A survey drone needs a cover over its upper deck, 100 a year. The datum is the middle of the deck's top face. Under the cover lie a battery 88 wide and 140 mm long, centred, with its top at 40 mm; a satellite antenna 18 mm square, 85 mm toward the nose, top at 37 mm; and a compass reaching 125 mm toward the tail. Four M3 posts end 18 mm up, at 67 mm either side and 78 mm forward, and at 37 mm either side and 101 mm aft. Their thumb screws have 7 mm heads and stay with the cover by 0.5 mm washers beneath it. Propeller discs of 411 mm diameter turn about 21 mm up, centred 230 mm out and 230 mm fore and aft. It meets sun and drizzle, and the electronics below give off heat.

Sun, rain and an antenna underneath call for a weatherproof plastic, so I take ASA. Vacuum forming needs only one mould, which suits 100 a year. The wall is 1.5 mm, and flat facets with 3.5 mm edges stiffen it and release from the mould.

The rim is 216 x 270 mm and the height 56 mm, which leaves about 3.5 mm over the battery's rear end. The walls lean inward. Upright from the same rim, they would pass the front blade tips at 1.5 mm; leaning, they leave about 8 mm.

Each post gets a pocket with walls leaning 14 degrees. The pocket's floor lies 0.5 mm above the post, which is the room for the washer, and its 4 mm hole gives the M3 screw some play. Three slots in each flank let warm air out, and a shallow trough 32 mm wide sheds rain off the back of the roof.

The part in CadQuery (millimetres):

```python
"""Canopy. The origin is the middle of its rim, 4 mm above the deck's top face; the nose points to -y."""

import math
import cadquery as cq

ARM_Z = 247
PLATE_GAP = 22
DECK_Z = ARM_Z - PLATE_GAP / 2  # top of the lower plate
CEILING_Z = DECK_Z + PLATE_GAP
CANOPY_Z, CANOPY_WALL, CANOPY_EDGE = 264, 1.5, 3.5
NOSE_RIM, FRONT_RIM, FLANK_RIM = (21, -135, 0), (59, -112, 0), (108, -51, 0)
NOSE_TOP, SHOULDER, BROW = (18, -130, 17), (46, -97, 35), (25, -65, 56)
FLANK_TOP, HIP, CREST = (75, -4, 43), (88, 55, 34), (42, 88, 39)
FLANK_END, REAR_RIM, TAIL_RIM, TAIL_TOP = (108, 56, 0), (50, 110, 0), (21, 135, 0), (18, 130, 17)
POSTS, POST_HOLE = ((67, -78), (37, 101)), 4
POST_L = 20
KEEPER_T = 0.5
POCKET_Z = CEILING_Z + POST_L + KEEPER_T + CANOPY_WALL - CANOPY_Z
POCKET_WALLS, POCKET_LEAN = (((92, -48), (70, -59), (56, -76), (53, -99)), ((26, 122), (28, 98), (42, 90), (68, 92))), 14
TROUGH_W, TROUGH_FROM, TROUGH_DROP = 32, 72, 2.5  # it starts behind the battery
GILLS, GILL_W, GILL_L, GILL_PITCH, GILL_AT, GILL_RAKE = 3, 3.2, 19, 9, (29, 20), -30
POST_HOLES = [(side * x, y) for x, y in POSTS for side in (1, -1)]


def facet(a, b, c):
    """The plane through three corners, facing away from the middle of the canopy."""
    a, b, c = cq.Vector(a), cq.Vector(b), cq.Vector(c)
    normal = (b - a).cross(c - a).normalized()
    return cq.Plane(a, b - a, normal if normal.dot(a) > 0 else normal * -1)


def flip(point):
    return (-point[0], *point[1:])


FLANK = facet(FLANK_RIM, FLANK_END, FLANK_TOP)


def canopy_facets():
    across = [(NOSE_RIM, NOSE_TOP), (NOSE_TOP, BROW), (BROW, CREST), (CREST, TAIL_TOP), (TAIL_TOP, TAIL_RIM)]
    beside = [(NOSE_TOP, FRONT_RIM, SHOULDER), (FRONT_RIM, FLANK_RIM, SHOULDER), (SHOULDER, BROW, FLANK_TOP), (FLANK_RIM, FLANK_END, FLANK_TOP),
              (FLANK_TOP, HIP, CREST), (HIP, FLANK_END, REAR_RIM), (HIP, CREST, (*REAR_RIM[:2], TAIL_TOP[2])), (REAR_RIM, TAIL_RIM, TAIL_TOP)]
    return [facet(a, b, flip(a)) for a, b in across] + [facet(*row) for row in beside] + [facet(*map(flip, row)) for row in beside]


def grown(body, amount):
    """The body grown all round, with rounded edges."""
    skins = body.solids().shell(amount).shells().vals()
    outer = max(skins, key=lambda skin: skin.BoundingBox().DiagonalLength)
    return cq.Workplane(obj=cq.Solid.makeSolid(outer))


def rounded_block(planes, radius, grow):
    """What lies behind all the planes, with edges of that radius, grown all round."""
    block = cq.Workplane().box(400, 400, 400)
    for plane in planes:
        block = block.cut(cq.Workplane(plane).workplane(offset=-radius).rect(2000, 2000).extrude(1000))
    return grown(block, radius + grow)


def screw_pocket(feet):
    """A pocket for a canopy screw: a floor, and three leaning walls on the line through feet."""
    walls = [cq.Plane(cq.Vector(0, 0, POCKET_Z), cq.Vector(1, 0, 0), cq.Vector(0, 0, -1))]
    for a, b in zip(feet, feet[1:]):
        along = cq.Vector(b[0] - a[0], b[1] - a[1], 0)
        inward = cq.Vector(b[1] - a[1], a[0] - b[0], 0).normalized()
        walls.append(cq.Plane(cq.Vector(*a, POCKET_Z), along, inward - cq.Vector(0, 0, math.tan(math.radians(POCKET_LEAN)))))
    return rounded_block(walls, CANOPY_EDGE - CANOPY_WALL, CANOPY_WALL)


def roof_trough():
    """A shallow channel that sheds rain off the back of the roof."""
    start = BROW[2] + (CREST[2] - BROW[2]) * (TROUGH_FROM - BROW[1]) / (CREST[1] - BROW[1])
    floor = facet((0, TROUGH_FROM, start), (1, TROUGH_FROM, start), (0, CREST[1], CREST[2] - TROUGH_DROP))
    sides = [cq.Plane(cq.Vector(side * TROUGH_W / 2, CREST[1], CREST[2] - TROUGH_DROP), cq.Vector(0, 1, 0), cq.Vector(side, 0, -1))
             for side in (1, -1)]
    return rounded_block([cq.Plane(floor.origin, floor.xDir, floor.zDir * -1), *sides], CANOPY_EDGE - CANOPY_WALL, CANOPY_WALL)


def canopy_room():
    """The inside of the canopy as a solid, down to well below the rim."""
    pockets = [screw_pocket(feet) for feet in POCKET_WALLS]
    pockets += [pocket.mirror("YZ") for pocket in pockets]
    bottom = cq.Plane(cq.Vector(0, 0, -20), cq.Vector(1, 0, 0), cq.Vector(0, 0, -1))
    body = rounded_block([*canopy_facets(), bottom], CANOPY_EDGE, -CANOPY_WALL)
    for hollow in (*pockets, roof_trough()):
        body = body.cut(hollow)
    return body


def gill_plane():
    """On the +x flank, at the middle gill: x along the aircraft, y up the slope."""
    y, z = GILL_AT
    x = FLANK_RIM[0] - z * FLANK.zDir.z / FLANK.zDir.x
    return cq.Plane(cq.Vector(x, y, z), cq.Vector(0, 1, 0), FLANK.zDir)


room = canopy_room()
post_holes = (
    cq.Workplane("XY")
    .workplane(offset=POCKET_Z)
    .pushPoints(POST_HOLES)
    .circle(POST_HOLE / 2)
    .extrude(2 * CANOPY_WALL, both=True)
)
gills = (
    cq.Workplane(gill_plane())
    .rarray(GILL_PITCH, 1, GILLS, 1)
    .slot2D(GILL_L, GILL_W, 90 + GILL_RAKE)
    .extrude(2 * CANOPY_WALL, both=True)
)
canopy = (
    grown(room, CANOPY_WALL)
    .cut(room)
    .intersect(cq.Workplane().box(400, 400, 100, centered=(True, True, False)))
    .cut(post_holes)
    .cut(gills)
    .cut(gills.mirror("YZ"))
)

result = canopy
```
